- Encloses the encoder and its wiring between a motor's rear end and the plate that carries its electronics.
- Datum: the motor's rear face and shaft axis; z rearward.
- Motor: 51.4 mm round register, 0.8 high. Four M3 screw tips stand out 2.4 mm at (24.8, 15.6) and quarter turns.
- Plate: sits on the housing's rear face, clamped by four M3 screws that pass through to the motor at (24.8, -15.6) and quarter turns. Its ring, 51 mm outside, 2 wide and 1.2 high, dips into the housing; the ring has four 3.3 mm gaps on the diagonals.
- Inside: boards, plugs and folded leads, to radius 23.5 and z 13.6; a lead grommet on the motor's face, centred at (22.3, 0) and 12.7 mm long along y, to radius 25.2 and z 1.8.
- Outside: a 57 mm square. Keys for the motor's mounting screws pass along the corners, 4.7 mm round points at (23.5, 23.5) and quarter turns.
- Indoors, dry.
- 10,000 a year.

The folded leads reach 13.6 mm, so the housing is 14 mm long. It is an open frame with a constant outline, which die casting in A380 gives cheaply; both ends are then faced so that the plate sits parallel to the motor.

A 51.5 mm bore, 1.6 mm deep, is turned in the front end and centres on the register with 0.1 mm of play. The cast room behind it has 2 degrees of draft, and the side walls come out between 2.2 and 2.7 mm.

The outline is 56.4 mm square with recessed corners, so the mounting screws' keys pass. Eight 3.4 mm holes run through the sides. Four take the clamping screws; the other four drop over the protruding tips and so fix the housing's angle. At the back, four inward ribs, 3 mm wide and 1.2 mm high, enter the gaps in the plate's ring and fix its angle in turn. The outside is painted black.

CAD program (build123d, mm):

```python
"""Encoder housing."""

import functools
import math
from build123d import *

FRAME = 56.4
RECESS, RECESS_R, LOBE_R = 18.8, 4.7, 2.5  # corner recesses that clear an ISO 4762 M5 head or an ISO 7089 M4 washer
HOUSING_L = 14
SCREW_X, SCREW_Y = 24.8, 15.6  # tie screws and housing screws stand in two opposite pinwheels
M3_CLEAR = 3.4
LEAD_IN = 0.3
STOCK = 0.4  # on each machined face
DRAFT_OUT, DRAFT_IN = 1, 2  # cast walls lean out of the die
REGISTER_D = 51.5
REGISTER_H = 0.8
KEY_W = 3
KEY_H = 1.2


def turned(point, degrees):
    c, s = math.cos(math.radians(degrees)), math.sin(math.radians(degrees))
    return point[0] * c - point[1] * s, point[0] * s + point[1] * c


def round_about(point, count):
    return [turned(point, k * 360 / count) for k in range(count)]


TIE_HOLES = round_about((SCREW_X, SCREW_Y), 4)
HOUSING_HOLES = round_about((SCREW_X, -SCREW_Y), 4)
CLEAR_R = FRAME
HOUSING_REGISTER_L = 2 * REGISTER_H
HOUSING_TURNED = [
    (0, HOUSING_REGISTER_L), (REGISTER_D / 2, HOUSING_REGISTER_L), (REGISTER_D / 2, LEAD_IN), (REGISTER_D / 2 + LEAD_IN, 0),
    (CLEAR_R, 0), (CLEAR_R, HOUSING_L), (0, HOUSING_L)]


def level(sketch, z):
    return sketch.moved(Location((0, 0, z)))


def half_section(points):
    with BuildSketch(Plane.XZ) as s:
        Polygon(*points, align=None)
    return s.sketch


def motor_outline():
    """The frame's square with its four recessed corners."""
    with BuildSketch() as s:
        Rectangle(FRAME, FRAME)
        with GridLocations(2 * RECESS + FRAME, 2 * RECESS + FRAME, 2, 2):
            RectangleRounded(FRAME, FRAME, RECESS_R, mode=Mode.SUBTRACT)
        fillet([v for v in s.vertices() if max(abs(v.X), abs(v.Y)) > FRAME / 2 - 0.01], LOBE_R)
    return s.sketch


@functools.cache
def housing_casting():
    back, long = HOUSING_L + STOCK, HOUSING_L + 2 * STOCK
    with BuildSketch(Plane.XY.offset(back)) as room:
        Circle(REGISTER_D / 2)
        with PolarLocations(REGISTER_D / 2, 4, 45):
            RectangleRounded(2 * KEY_H, KEY_W, 0.3, mode=Mode.SUBTRACT)
    with BuildPart() as housing:
        extrude(level(motor_outline(), back), long, dir=(0, 0, -1), taper=DRAFT_OUT)
        extrude(room.sketch, long, dir=(0, 0, -1), taper=DRAFT_IN, mode=Mode.SUBTRACT)
    return housing.part


with BuildPart() as housing:
    add(housing_casting())
    revolve(half_section(HOUSING_TURNED), Axis.Z, mode=Mode.INTERSECT)
    with Locations(*TIE_HOLES, *HOUSING_HOLES):
        Hole(M3_CLEAR / 2)

result = housing.part
```
